An 80 mm propeller, turning at x 84 on a shaft line that runs forward from a boat's transom, needs a nozzle round it that also carries its motor; thrust reaches 160 N and torque 1.8 N m, always under water. The nozzle stands against a wall at x 15 in a tunnel 100 mm wide with its roof 45 mm above the shaft, and is pulled aft by four M4 screws on an 88 mm circle, at 45 degrees, while an outlet's spigot of 77.6 mm enters it to x 17.5 and continues as a 74 mm passage. The motor's carrier has four round feet, 9.8 mm across and 12 long, on a 40 mm radius at 45 degrees, ending at x 114 and each held by a 2.9 mm radial screw at x 108; a tail cone has four tips of 3.8 mm on a 37.5 mm radius from x 18 to 28. Yearly need: 200.

The propeller's tip gap decides thrust, so the ring must stay round when wet and loaded, and its threads must bear repeated service. That calls for metal: 6061 turned from thick tube, then milled and drilled.

The bore is 82 mm, 1 mm clear of the tips. Aft of x 51 it narrows to the outlet's 74 mm, and the mouth flares by 3 mm over 8 so that water enters without a sharp lip. The top sets this size: a flare of 4 mm would reach a radius of 45 mm, pass the flat, which is 44.7 mm above the shaft, and leave a sharp edge about 10 mm long. With 3 mm the lip is 0.7 mm thick there. Outside it is 96 mm across, 2 mm clear in the tunnel at each side, and 99 mm long.

A flat 44.7 mm above the shaft lies 0.3 mm under the roof, so the duct can go in only one way round and its screw holes line up. A 78 mm recess at the after end centres it on the spigot. Four 10 mm pockets in the mouth hold the carrier's feet against torque, with a radial screw hole for each, and four 4 mm pockets aft hold the tail cone.

The part in build123d (millimetres):

```python
"""Duct. A nozzle with seats for the motor carrier's feet and the tail cone's tips. Its flat clocks it under the tunnel's roof, and the outlet's spigot centres it.
Drawn with the shaft line along z, so that the brief's x is z here; y points up."""

import math
from build123d import *

DOWN = (Align.CENTER, Align.CENTER, Align.MAX)
OUTLET_HOLE = 78
OUTLET_PCD = 88
OUTLET_PILOT = 3
OUTLET_TAP = 10
DUCT_X, DUCT_L, DUCT_D, DUCT_BORE, DUCT_EXIT, DUCT_FLAT = 15, 99, 96, 82, 74, 44.7
DUCT_END = DUCT_X + DUCT_L
DUCT_BELL = (3, 8)  # how wide and how long its mouth flares; from 3.7 wide it would break out through the flat
ARM_X = 108
ARM_R = 40
ARM_FOOT_D = 10
ARM_FOOT_L = 12
TAIL_X, VANE_X, VANE_R, VANE_TIP_D, VANE_TIP_L = 51, DUCT_X + OUTLET_PILOT, 37.5, 4, 10


def holes(places, d, depth, above=0):
    """Drills down from each place, starting that far above it."""
    with Locations(*places), Locations((0, 0, above)):
        Cylinder(d / 2, depth + above, align=DOWN, mode=Mode.SUBTRACT)


def at_height(points, z):
    return [Pos(x, y, z) for x, y in points]


def around(count, radius, start=0):
    return [(radius * math.cos(a), radius * math.sin(a)) for a in (math.radians(start + k * 360 / count) for k in range(count))]


FLIP = Rot(180, 0, 0)
OUTLET_HOLES = around(4, OUTLET_PCD / 2, 45)
ARMS = [Rot(0, 0, 45 + 90 * k) for k in range(4)]
ARM_SCREWS = [arm * Pos(DUCT_D / 2, 0, ARM_X) * Rot(0, 90, 0) for arm in ARMS]
DUCT_OUTSIDE = [(DUCT_D / 2 - 1, DUCT_X), (DUCT_D / 2, DUCT_X + 1), (DUCT_D / 2, DUCT_END - 1), (DUCT_D / 2 - 1, DUCT_END)]
DUCT_INSIDE = [(DUCT_BORE / 2 + DUCT_BELL[0], DUCT_END), (DUCT_BORE / 2, DUCT_END - DUCT_BELL[1]), (DUCT_BORE / 2, TAIL_X), (DUCT_EXIT / 2, VANE_X + 2), (DUCT_EXIT / 2, VANE_X),
               (OUTLET_HOLE / 2, VANE_X), (OUTLET_HOLE / 2, DUCT_X + 0.5), (OUTLET_HOLE / 2 + 0.5, DUCT_X)]

with BuildPart() as duct:
    with BuildSketch(Plane.XZ):
        with BuildLine():
            Polyline(*DUCT_INSIDE[1:], *DUCT_OUTSIDE, DUCT_INSIDE[0])
            TangentArc(DUCT_INSIDE[1], DUCT_INSIDE[0], tangent=(0, 1))
        make_face()
    revolve(axis=Axis.Z)
    split(bisect_by=Plane.ZX.offset(DUCT_FLAT), keep=Keep.BOTTOM)
    holes([place * FLIP for place in at_height(OUTLET_HOLES, DUCT_X)], 4, OUTLET_TAP + 2)
    holes(at_height(around(4, ARM_R, 45), DUCT_END), ARM_FOOT_D, ARM_FOOT_L)
    holes(ARM_SCREWS, 3.2, 6)
    holes([place * FLIP for place in at_height(around(4, VANE_R), DUCT_X)], VANE_TIP_D, OUTLET_PILOT + VANE_TIP_L)

result = duct.part
```
